Each motor housing on our drone is open underneath, and this lid closes it. The datum is the housing's lower rim, a plane 87 mm across, centred on the rotor's axis with x pointing outward along the arm. Four bosses with M3 threads end in that plane, on a 35.5 mm radius at 45°.

On the two front arms a spray stem hangs from the lid. Its flat 40 mm flange needs four fixings for 2.9 mm tapping screws, on a 15 mm radius at 45°, and a knock at the nozzles brings up to 3 N m. The rear arms use the same lid without a stem.

A thin lamp lead, 1.5 mm, leaves downward at x -35, y 7. It runs without a plug from the speed controller to a lamp glued to the housing's outside. The lid gets spray from below and is taken off to reach the speed controller. 6,000 a year.

One lid serves all four arms, so it carries the stem's fixings whether they are used or not; a second mould would cost more than four small bosses. It is moulded in PA6-GF30, parted at the rim.

It is a shallow dish, 87 mm across and 7 mm deep, with a 2.2 mm floor. The depth gives the screw bosses nearly all the room they need.

Four bosses meet the housing's threads. Their screw heads sit in 6.2 mm wells from below, over 2 mm of plastic, so nothing stands out from the underside and the stem's flange finds it flat. These bosses are 9 mm across, which leaves 0.9 to 1.4 mm between them and the lid's wall, and 1.3 mm of plastic round the wells. At 10.4 mm only 0.2 to 0.7 mm would stay free, too thin a blade of steel for the mould.

The stem's four bosses rise inside to 8.2 mm. Their pilot holes are 2.3 mm and blind, so spray can't follow the screws upward. At 3 N m, two screws 21 mm from the opposite pair pull about 70 N each.

A 2.5 mm hole passes the lamp's lead. Were it closed all round, the lid couldn't come off without cutting the lead, so a slot runs from the hole toward -x, out through floor and wall up to the rim. It is 2 mm wide at the underside and 2.2 mm at the rim, for draft. The 0.5 mm gap round the lead would let spray in; a dab of silicone shuts hole and slot, and is cut out when the lid comes off.

The part in CadQuery (millimetres):

```python
"""Pod cover. z = 0 is its underside."""

from math import radians, tan
import cadquery as cq

WALL = 3
PILOT_29 = 2.3
CLEAR_3 = 3.4
POD_D = 88
POD_COVER_H = 7
POD_SCREW_R = 35.5
LAMP_LEAD = (-35, 7)
LAMP_SLOT = (2, 2.2)  # width at the underside and at the rim
ADAPTER_SCREW_R = 15


def pegs(radius, z0, z1, d, draft=0):
    """Four upright bosses or holes of diameter d at z0."""
    height = abs(z1 - z0)
    base, way = cq.Vector(0, 0, z0), cq.Vector(0, 0, z1 - z0)
    if draft:
        peg = cq.Solid.makeCone(d / 2, d / 2 - height * tan(radians(draft)), height, base, way)
    else:
        peg = cq.Solid.makeCylinder(d / 2, height, base, way)
    return cq.Workplane("XY").polarArray(radius, 45, 360, 4).eachpoint(lambda loc: peg.moved(loc))


r, h = POD_D / 2 - 0.5, POD_COVER_H
u, v = LAMP_LEAD
# The lid comes off past the lamp's lead by this slot; silicone shuts it and the hole
slot = (
    cq.Workplane("XY", origin=((u - r - 1) / 2, v, 0))
    .rect(u + r + 1, LAMP_SLOT[0])
    .workplane(offset=h)
    .rect(u + r + 1, LAMP_SLOT[1])
    .loft(ruled=True)
)
cover = (
    cq.Workplane("XZ")
    .polyline([(0, 0), (r - 3.5, 0), (r - 0.15, 3), (r, h), (r - 2.2, h), (r - 2.6, 4), (r - 4.4, 2.2), (0, 2.2)])
    .close()
    .revolve(360, (0, 0, 0), (0, 1, 0))
    .union(pegs(POD_SCREW_R, 2, h, 9, 1))
    .union(pegs(ADAPTER_SCREW_R, 2, h + 1.2, 6.4, 1))
    .cut(pegs(POD_SCREW_R, h - 2, 0, 6.2, -1))
    .cut(pegs(POD_SCREW_R, h - 2, h, CLEAR_3))
    .cut(pegs(ADAPTER_SCREW_R, 0, h - 0.3, PILOT_29))
    .cut(cq.Workplane("XY").moveTo(u, v).circle(2.5 / 2).extrude(WALL))
    .cut(slot)
)

result = cover
```
